Stopper for the filling hole of a flat water tank under a floor robot. Datum: hole centre, on the floor of the recess round it.

The hole is 11 mm through a 2 mm floor. The recess is 2.4 deep and 18 wide, and runs 25 mm to one side, where a finger dish of 17.6 mm, 3.6 deep, is centred. The tank slides in close under the chassis, so nothing may stand above the recess. Water leaves slowly through felt at the bottom, and air has to replace it. The water is at most 13 mm deep, and the tank shouldn't drip from here if it is turned over. It is opened with wet fingers before each mopping. One per robot, 100,000 a year.

It has to seal, flex and come out by hand hundreds of times, so it is pressed in silicone.

The neck is 11.3 mm in the 11 mm hole and seals by that squeeze. Below the 2 mm floor a bead of 11.9 mm snaps out and holds the plug. A hollow in the middle leaves a wall of about 1.5 mm, so the neck gives way easily.

The head is 1.8 thick and lies 0.6 below the top of the recess. It runs out into a tab that ends 23 mm from the centre, nearly 7 mm over the dish, where a fingertip gets under it.

A 1.3 mm hole in the bottom lets air in. Surface tension there holds about 220 Pa (4 × 0.072 / 0.0013), or 22 mm of water, against 13 mm in an upturned tank; a test must confirm it.

The model, in build123d:

```python
"""Tank plug."""

import math
from build123d import *

DRAFT = 1
FILLER_D = 11
FILLER_TAB = 21


def toward(point, length, angle):
    return point[0] + length * math.cos(math.radians(angle)), point[1] + length * math.sin(math.radians(angle))


def heading(a, b):
    return math.degrees(math.atan2(b[1] - a[1], b[0] - a[0]))


def discs(points, d):
    with BuildSketch() as outline:
        with Locations(*points):
            Circle(d / 2)
    return outline.sketch


def poly(points, r=0):
    turning = sum(a[0] * b[1] - a[1] * b[0] for a, b in zip(points, [*points[1:], points[0]]))
    with BuildSketch() as outline:
        Polygon(*(points if turning > 0 else points[::-1]), align=None)
        if r:
            fillet(outline.vertices(), r)
    return outline.sketch


def belt(*circles):
    """The outline stretched round circles (centre, radius), listed anticlockwise."""
    pairs = list(zip(circles, [*circles[1:], circles[0]]))
    normals = [heading(a, b) - math.degrees(math.acos((ra - rb) / math.dist(a, b))) for (a, ra), (b, rb) in pairs]
    with BuildSketch() as outline:
        with BuildLine():
            for ((a, ra), (b, rb)), before, after in zip(pairs, [normals[-1], *normals], normals):
                CenterArc(a, ra, before, (after - before) % 360)
                Line(toward(a, ra, after), toward(b, rb, after))
        make_face()
    return outline.sketch


def drafted(outline, z0, z1, angle=DRAFT):
    """Solids that have this outline at z0 and narrow toward z1."""
    solids = []
    for face in [f for part in (outline if isinstance(outline, list) else [outline]) for f in part.faces()]:
        solid = Solid.extrude(face.moved(Location((0, 0, z0))), Vector(0, 0, z1 - z0))
        if angle:
            solid = solid.draft([f for f in solid.faces() if abs(f.normal_at().Z) < 0.5], Plane((0, 0, z0), z_dir=(0, 0, z1 - z0)), angle)
        solids.append(solid)
    return solids


def pad(outline, z0, z1, angle=0):
    add(drafted(outline, z0, z1, angle))


def pocket(outline, z0, z1, angle=0):
    add(drafted(outline, z0, z1, angle), mode=Mode.SUBTRACT)


def hole(points, d, mouth, end, angle=0):
    """Round holes, d across at their end."""
    pocket(discs(points, d), end, mouth, -angle)


def ring(profile, sweep=360, middle=0):
    """A profile of radius and height, swept about z symmetrically to this bearing."""
    face = Plane.XZ * (poly(profile) if isinstance(profile, list) else profile).face()
    return Solid.revolve(face, sweep, Axis.Z).rotate(Axis.Z, middle - 90 - sweep / 2)


r = FILLER_D / 2
with BuildPart() as plug:
    add(ring([(0, -4.4), (r - 0.5, -4.4), (r + 0.45, -2.8), (r + 0.45, -2.4), (r + 0.15, -2.05), (r + 0.15, 0), (0, 0)]))
    pad(belt(((0, 0), 8), ((FILLER_TAB - 3, 0), 5)), 0, 1.8)  # head and pull tab
    hole([(0, 0)], 8, 1.8, -3, 3)
    hole([(0, 0)], 1.3, -3, -4.4)  # lets air in as the water leaves

result = plug.part
```
